A bench instrument has a drop-down front door. This part joins its pane, handle and hinges. Sizes in mm from the hinge axis, door lying open: x from the middle, y toward the handle, z up.
- Recess for the shut door: x ±176, back wall z −1.
- Two hinges, 54 long, at x ±123: arms reach y 3.4; leaves lie against z −9.5, with M3 screws at y 11, 18 apart.
- Pane, 349 wide, y 18 to 209.5, against z −9.5. The user watches two plates through it, 270 wide together.
- Handle, also against z −9.5: M3, x 0 and ±150, y 216.5.
- The door stops within 3° of level against the base plate, whose underside is at z −3 from y −4.5 backward. The housing's floor lies at z −18.5.
- Someone leans on the handle: 50 N at y 245.
- The inner face is wiped with 70% ethanol.
- 300 a year.

The load case is a hand on the open door. Beside the window only two 13 mm bars carry it: 50 x (245 − 27) / (2 x 13 x 6² / 6) = 70 MPa, against a yield of about 275 for 6061-T6. The frame is milled from 6 mm plate and anodised.

A tail 190 mm wide runs 14 mm behind the hinge axis and is the door's stop. Its upper face lies 0.5 mm under the base plate, so it touches after 0.5 / 14, about 2°. The stop force of 50 x 245 / 14 = 875 N spreads over that width. In swinging, the tail's corner reaches 16.9 mm below the axis and clears the floor by 1.6.

Notches 56 mm wide clear the hinges by 1 mm a side. The threads for the hinge leaves are blind, so the inner face has no holes there to collect dirt. Their holes leave 6 − 5.25 = 0.75 mm of floor, and the point of a 2.5 mm drill is as long as that, so they are finished with a flat end mill. The window is 324 x 173 mm, which leaves the pane a lap of at least 9 mm all round.

The part in CadQuery (millimetres):

```python
"""Door frame, from the hinge axis as it lies open; here y runs away from the handle, against the brief's."""

import cadquery as cq

HINGE_X = 123
HINGE_L = 54
DOOR_W = 350
DOOR_T = 6
DOOR_FACE = -3.5
TAIL = 14
DOOR_BACK = DOOR_FACE - DOOR_T
LEAF_T = 2.5
HANDLE_WEB = 223
HANDLE_SCREWS = [(x, -216.5) for x in (-150, 0, 150)]
LEAF_SCREWS = [(x + dx, -11) for x in (-HINGE_X, HINGE_X) for dx in (-18, 0, 18)]
SCREW_D, LEAF_SCREW_L = 3, 6
THREAD_PITCH = 0.5

inner, outer = HINGE_X - HINGE_L / 2 - 1, HINGE_X + HINGE_L / 2 + 1
half = [
    (inner, TAIL),
    (inner, -4),
    (outer, -4),
    (outer, 3),
    (DOOR_W / 2, 3),
    (DOOR_W / 2, 0.5 - HANDLE_WEB),
]
back = cq.Workplane("XY", origin=(0, 0, DOOR_BACK))

frame = (
    back.polyline(half + [(-x, y) for x, y in reversed(half)])
    .close()
    .extrude(DOOR_T)
)
frame = frame.edges("|Z").filter(lambda e: e.Center().y > 0).fillet(2)
frame = frame.edges("|Z").filter(lambda e: abs(e.Center().y + 4) < 0.01).fillet(3.5)
frame = frame.edges("|Z").filter(lambda e: e.Center().y < 0.6 - HANDLE_WEB).fillet(1)

# Window, chamfered at the face
window = (
    back.center(0, (-200 - 27) / 2)
    .rect(324, 173)
    .extrude(DOOR_T)
    .edges("|Z")
    .fillet(8)
)
frame = (
    frame.cut(window)
    .faces(">Z")
    .edges(cq.selectors.BoxSelector((-163, -201, DOOR_FACE - 0.1), (163, -26, DOOR_FACE + 0.1)))
    .chamfer(1)
)

# Handle screws, tapped right through
frame = (
    frame.copyWorkplane(back)
    .pushPoints(HANDLE_SCREWS)
    .circle(SCREW_D / 2)
    .cutThruAll()
)

# Leaf screws, tapped 1.5 pitches past the screw's tip and drilled 2 further
frame = (
    frame.copyWorkplane(back)
    .pushPoints(LEAF_SCREWS)
    .circle(SCREW_D / 2)
    .cutBlind(LEAF_SCREW_L - LEAF_T + 1.5 * THREAD_PITCH)
)
frame = (
    frame.copyWorkplane(back)
    .pushPoints(LEAF_SCREWS)
    .circle((SCREW_D - THREAD_PITCH) / 2)
    .cutBlind(LEAF_SCREW_L - LEAF_T + 3.5 * THREAD_PITCH)
)

result = frame
```
